- Fork that holds and pans a camera ball, 96 across and 64 wide, under a drone's nose.
- Datum: ball centre; x left along the tilt axis, z up.
- Pan motor above: rotor face at z 53.5, bore 12.8, four M2.5 threads on a 20 circle. A slip-ring rotor, 6 across, must turn with the fork; its leads go down both sides.
- Tilt motor, left: stator face at x 32.6, four M2.5 threads on a 19 circle.
- Trunnion, right: 12 mm shoulder; 24 mm flange seated at x −37.5; two 2.2 tapping screws at y ±9.
- A 3 mm tilt-stop pin on the right at z −16.
- Domed caps, 42 across, sit at x ±41.
- The body's opening is 92 across; cooling air passes round the fork.
- Peak torques: pan 0.12 N m, tilt 0.09. Hard landing: 40 N. Showers.
- 100 a year.

Motors, trunnion, stop pin and hidden leads all meet here, so I sinter the fork in one piece of PA12 and paint it.

The cheeks are parts of the ball's own 96 mm sphere, which keeps the turret smooth. Their inner faces are 65.2 apart and the bridge clears the ball by the same 0.6 mm. Cheek floors and bridge are 4.9 thick.

The neck is 86 across, so 3 mm stays open round it for air. On top, a 12.4 mm collar centres the pan motor, and its 6.3 bore takes the slip ring's rotor.

A channel 6 wide and 3.7 deep leads the wires across the bridge and down into both cheeks. It leaves only 1.2 mm beneath, so the full bridge on each side carries the load.

The pan screws are counterbored from below, so their heads do not stand in the ball's path.

CAD program (build123d, mm):

```python
"""Yoke. Two cheeks of the ball's own sphere under a round neck. Its origin is the ball's centre."""

import math
from build123d import *

M25_CLEAR = 2.9
TAP_PILOT = 1.8
BALL_D = 96
BALL_WIDE = 64
NECK_D, NECK_TOP, YOKE_GAP, CHEEK_X, CHEEK_CAP_D, CHEEK_CAP_X = 86, 53.5, 0.6, 37.5, 42, 41
PAN_MOTOR, TILT_MOTOR = (40, 14, 12.8, 20, 26), (35, 15, 5, 14, 19)  # diameter, height, bore, rotor's and stator's screw circles
TILT_BEARING = (10, 19, 5)
TRUNNION_SCREWS = 18
PAN_SCREW_SINK, LEAD_GROOVE, RING_COLLAR = 2.2, (6, 3.7), (12.4, 5)  # in the yoke's bridge: counterbores, width and depth of the cable way, the slip ring's driver
SLIP_ROTOR = (6, 13)
STOP_PIN = (3, 8)
STOP_PIN_R = 16
CHEEK_IN, BRIDGE_Z, LEAD_X = BALL_WIDE / 2 + YOKE_GAP, BALL_D / 2 + YOKE_GAP, CHEEK_X + 2.3
OUTWARD = Rot(0, 90, 0)


def block(x0, x1, y0, y1, z0, z1):
    return Solid.make_box(x1 - x0, y1 - y0, z1 - z0, Plane((x0, y0, z0)))


def rod(start, end, d):
    run = Vector(end) - Vector(start)
    return Solid.make_cylinder(d / 2, run.length, Plane(start, z_dir=run))


def post(place, d, z0, z1):
    """A round post along the z of a frame."""
    return place * rod((0, 0, z0), (0, 0, z1), d)


def ring(count, d, start=45):
    return [(d / 2 * math.cos(math.radians(start + 360 * k / count)), d / 2 * math.sin(math.radians(start + 360 * k / count))) for k in range(count)]


def turned(profile):
    """A piece of revolution about z, from its corners (radius, z)."""
    with BuildPart() as part:
        with BuildSketch(Plane.XZ):
            Polygon(*profile, align=None)
        revolve(axis=Axis.Z)
    return part.part


def disc(d, thick, bore=0.0):
    return turned([(bore / 2, 0), (d / 2, 0), (d / 2, thick), (bore / 2, thick)])


half, floor = LEAD_GROOVE[0] / 2, NECK_TOP - LEAD_GROOVE[1]
with BuildPart() as yoke:
    add(Solid.make_sphere(BALL_D / 2))
    add(turned([(0, 10), (NECK_D / 2, 10), (NECK_D / 2, NECK_TOP - 1), (NECK_D / 2 - 1, NECK_TOP), (0, NECK_TOP)]))
    add(block(-CHEEK_IN, CHEEK_IN, -60, 60, -60, BRIDGE_Z), mode=Mode.SUBTRACT)
    for side in (Pos(), Rot(0, 0, 180)):
        add([post(side * OUTWARD, CHEEK_CAP_D - 3, CHEEK_X, 60), post(side * OUTWARD, CHEEK_CAP_D + 0.2, CHEEK_CAP_X, 60)], mode=Mode.SUBTRACT)
        add([side * block(x, LEAD_X + 1.2, -half, half, z, 60) for x, z in ((0, floor), (CHEEK_IN + 1.5, NECK_TOP - 8), (LEAD_X - 1.6, 15))], mode=Mode.SUBTRACT)  # cable way
    add([block(*sorted((side * CHEEK_CAP_X - side, side * 50)), -2.5, 2.5, -CHEEK_CAP_D / 2 - 1.5, -CHEEK_CAP_D / 2 + 2) for side in (-1, 1)], mode=Mode.SUBTRACT)  # to lever the caps off
    add(Pos(0, 0, NECK_TOP) * disc(*RING_COLLAR, SLIP_ROTOR[0] + 0.3))  # centres the pan motor, and turns the slip ring's rotor above the cable way
    add([post(Pos(x, y), d, 40, top) for x, y in ring(4, PAN_MOTOR[3]) for d, top in ((M25_CLEAR, 60), (5.2, BRIDGE_Z + PAN_SCREW_SINK))], mode=Mode.SUBTRACT)
    add(post(OUTWARD * Pos(STOP_PIN_R, 0), STOP_PIN[0] + 0.1, -40, -30), mode=Mode.SUBTRACT)
    add([post(OUTWARD, 6, 30, 40), *(post(OUTWARD * Pos(x, y), M25_CLEAR, 30, 40) for x, y in ring(4, TILT_MOTOR[4]))], mode=Mode.SUBTRACT)
    add([post(OUTWARD, TILT_BEARING[0] + 2.2, -40, -30), *(post(OUTWARD * Pos(x, y), TAP_PILOT, -40, -30) for x, y in ring(2, TRUNNION_SCREWS, 90))], mode=Mode.SUBTRACT)

result = yoke.part
```
